Ten optical fibres, 0.9 mm thick, have to be stored above a circuit board, with 0.4 m of each kept for remaking splices and no bend under 25 mm radius. Along the length lie five splice protectors, 2.4 x 40 mm, and two fused parts, 3 x 54 mm. Four fibres come up from below, near the middle.

Zero is the tray's centre and underside. It rests on four M2.5 spacers at x ±39, y ±60 mm. The cover's inside is 93 mm wide and 7.4 mm above the underside. In front, a bracket begins 65.5 mm from zero; at the rear, screw tips reach in to the same distance. No fibre may escape over the edge and get pinched by the cover.

The only load is the parts' own weight and handling shocks. The material must be flame-rated. Volume is 1,500 a year.

Tabs, combs and walls in one piece call for a moulding, in flame-rated PC-ABS. The floor is 91.6 x 128.6 mm and 1.5 mm thick.

The outer wall is 7 mm high, so 0.4 mm stays open under the cover, less than a fibre's thickness. Inside it runs a raceway 6 mm wide for the spare turns. The wall's corners have a 34.5 mm radius and the inner fences end on 30 mm, which keeps the stored turns above the 25 mm limit.

Fourteen tabs hold the turns down. The 4.3 mm beneath them takes four layers of fibre. They reach 4 mm inward, which leaves a 2 mm gap beside the fences for laying fibre in. Windows in the floor under the tabs let the mould form them without slides.

Two rows of combs locate the splices and fused parts, in grooves 0.25 mm wider than each part. The grooves are open above and do not grip, so a dab of silicone has to hold each part against shocks. A 44 x 89 mm window in the middle lets the fibres rise from below in gentle curves.

The part in FreeCAD (millimetres):

```python
"""Fibre tray. Its rim comes closer to the cover than a fibre is thick."""

import FreeCAD as App
import Part
from FreeCAD import Vector
from math import cos, radians, tan

CLEAR_M25 = 2.9
DRAFT = 0.6
ROOT_R = 0.4
TRAY_W = 90
TRAY_L = 127
TRAY_H = 7
TRAY_T = 1.5
TRAY_R = 34.5
TRAY_LEDGE = 0.8
POST_X, POST_DY, WINDOW, WINDOW_X, WINDOW_R = 39, 60, (44, 89), 1, 15
RACE_W, FENCE_T, FENCE_L, FENCE_DY = 6, 1.2, 74, 27
TAB_XS, TAB_YS, TAB_W, TAB_L, TAB_T = (-6, 6), (-22, 0, 22), 5, 4.5, 1.2
COMB_DYS, LANE_H, SEAT_PLAY = (-10, 10), 3.4, 0.25
SPLICE_D = 2.4
SPLICE_XS = (-34.3, -30.8, -27.3, -23.8, 26)
FUSED_D = 3
COMBINER_X = 34
COUPLER_X = 29.8
FIBRE_R = 30
FENCE_X = TRAY_W / 2 - TRAY_T - RACE_W

ORIGIN = Vector(0, 0, 0)
X_AXIS = Vector(1, 0, 0)
Z_AXIS = Vector(0, 0, 1)


def rounded_block(width, length, radius, height):
    """A block with rounded corners, centred on the Z axis."""
    block = Part.makeBox(width, length, height, Vector(-width / 2, -length / 2, 0))
    uprights = [edge for edge in block.Edges if edge.BoundBox.ZLength > height / 2]
    return block.makeFillet(radius, uprights)


def drafted_block(width, length, height):
    """A block that narrows upwards by the draft, centred on the Z axis."""
    x, y, lean = width / 2, length / 2, height * tan(radians(DRAFT))
    wedge = Part.makeWedge(-x, 0, -y, lean - y, lean - x, x, height, y, y - lean, x - lean)
    return wedge.rotated(ORIGIN, X_AXIS, 90)


def edges_within(shape, box):
    """The edges that lie wholly in a box."""
    return [edge for edge in shape.Edges if box.isInside(edge.BoundBox)]


def walled_floor(width, length, radius, wall, height, ledge, floor, floor_radius):
    """A moulded floor with a drafted wall on it, rounded at both roots."""
    base = rounded_block(width + 2 * ledge, length + 2 * ledge, floor_radius, floor)

    # section of the wall, measured from the axis of a corner
    lean = (height - floor) * tan(radians(DRAFT))
    foot_out, foot_in = Vector(radius, 0, floor), Vector(radius - wall, 0, floor)
    top_out, top_in = Vector(radius - lean, 0, height), Vector(radius - wall + lean, 0, height)
    section = Part.Face(Part.makePolygon([foot_out, top_out, top_in, foot_in, foot_out]))
    turned = section.rotated(ORIGIN, Z_AXIS, 90)

    # half of the wall: a side, a corner, an end and the next corner
    x, y = width / 2 - radius, length / 2 - radius
    half = [
        section.translated(Vector(x, -y, 0)).extrude(Vector(0, 2 * y, 0)),
        section.revolve(ORIGIN, Z_AXIS, 90).translated(Vector(x, y, 0)),
        turned.translated(Vector(x, y, 0)).extrude(Vector(-2 * x, 0, 0)),
        turned.revolve(ORIGIN, Z_AXIS, 90).translated(Vector(-x, y, 0)),
    ]
    other_half = [piece.rotated(ORIGIN, Z_AXIS, 180) for piece in half]
    body = base.multiFuse(half + other_half).removeSplitter()

    # both outlines of the wall's foot, but not the rim of the floor
    x, y = (width + ledge) / 2, (length + ledge) / 2
    roots = App.BoundBox(-x, -y, floor - 0.1, x, y, floor + 0.1)
    return body.makeFillet(ROOT_R, edges_within(body, roots))


def tray_tabs():
    """Places on the inside of the wall, facing out, of the tabs that keep the turns down in the raceway."""
    x, y, corner = TRAY_W / 2 - TRAY_T, TRAY_L / 2 - TRAY_T, (TRAY_R - TRAY_T) * (1 - cos(radians(45)))
    half = [App.Placement(Vector(x, at, 0), App.Rotation(Z_AXIS, 0)) for at in TAB_YS]
    half += [App.Placement(Vector(at, y, 0), App.Rotation(Z_AXIS, 90)) for at in TAB_XS]
    half += [
        App.Placement(Vector(x - corner, way * (y - corner), 0), App.Rotation(Z_AXIS, way * 45))
        for way in (-1, 1)
    ]
    return half + [App.Placement(ORIGIN, App.Rotation(Z_AXIS, 180)) * tab for tab in half]


def at_tabs(block):
    """Copies of a block at the tabs' places."""
    blocks = []
    for tab in tray_tabs():
        placed = block.copy()
        placed.Placement = tab * block.Placement
        blocks.append(placed)
    return blocks


def tab_windows():
    """The room under the tabs, which the mould reaches through the floor."""
    length, reach = TAB_L + 0.2, 0.2
    window = drafted_block(length, TAB_W, TRAY_H - TAB_T)
    return at_tabs(window.translated(Vector(reach - length / 2, 0, 0)))


def tray_fences():
    """The raceway's inner walls, which end on a 30 mm radius, above the fibre's limit of 25 mm."""
    fences = walled_floor(2 * FENCE_X, 2 * (FENCE_DY + FIBRE_R), FIBRE_R, FENCE_T, TRAY_H, TRAY_LEDGE, TRAY_T, FIBRE_R)
    return fences.common(drafted_block(TRAY_W, FENCE_L, TRAY_H - TAB_T))


part = walled_floor(TRAY_W, TRAY_L, TRAY_R, TRAY_T, TRAY_H, TRAY_LEDGE, TRAY_T, 5)

# combs for the splices and the fused parts
combs = []
for way in (-1, 1):
    edge, end = WINDOW_X + way * (WINDOW[0] + 1) / 2, way * (FENCE_X - FENCE_T / 2)
    comb = drafted_block(abs(end - edge), TRAY_T, LANE_H + 1 - TRAY_T)
    combs += [comb.translated(Vector((edge + end) / 2, y, TRAY_T)) for y in COMB_DYS]
part = part.multiFuse(combs).removeSplitter()
comb_roots = App.BoundBox(
    -FENCE_X, COMB_DYS[0] - 2 * TRAY_T, TRAY_T - 0.1,
    FENCE_X, COMB_DYS[-1] + 2 * TRAY_T, TRAY_T + 0.1,
)
part = part.makeFillet(ROOT_R, edges_within(part, comb_roots))

part = part.fuse(tray_fences()).removeSplitter()
part = part.cut(rounded_block(*WINDOW, WINDOW_R, TRAY_H).translated(Vector(WINDOW_X, 0, 0)))
part = part.cut([
    Part.makeCylinder(CLEAR_M25 / 2, TRAY_H, Vector(x, y, 0))
    for x in (-POST_X, POST_X)
    for y in (-POST_DY, POST_DY)
])
part = part.cut(tab_windows())
tab_block = Part.makeBox(TAB_L, TAB_W - 1, TAB_T, Vector(0.5 - TAB_L, -(TAB_W - 1) / 2, TRAY_H - TAB_T))
part = part.multiFuse(at_tabs(tab_block)).removeSplitter()

# round-bottomed seats, open at the top
seats = []
seat_y, seat_z = COMB_DYS[-1] + TRAY_T, LANE_H + SEAT_PLAY / 2
for xs, d in ((SPLICE_XS, SPLICE_D), ((COMBINER_X, COUPLER_X), FUSED_D)):
    r = (d + SEAT_PLAY) / 2
    for x in xs:
        left, right = Vector(x - r, -seat_y, seat_z), Vector(x + r, -seat_y, seat_z)
        up = Vector(0, 0, TRAY_H)
        bottom = Part.Arc(left, Vector(x, -seat_y, seat_z - r), right).toShape()
        sides = Part.makePolygon([right, right + up, left + up, left])
        profile = Part.Face(Part.Wire([bottom] + sides.Edges))
        seats.append(profile.extrude(Vector(0, 2 * seat_y, 0)))
part = part.cut(seats)

result = part.removeSplitter()
Part.show(result)
```
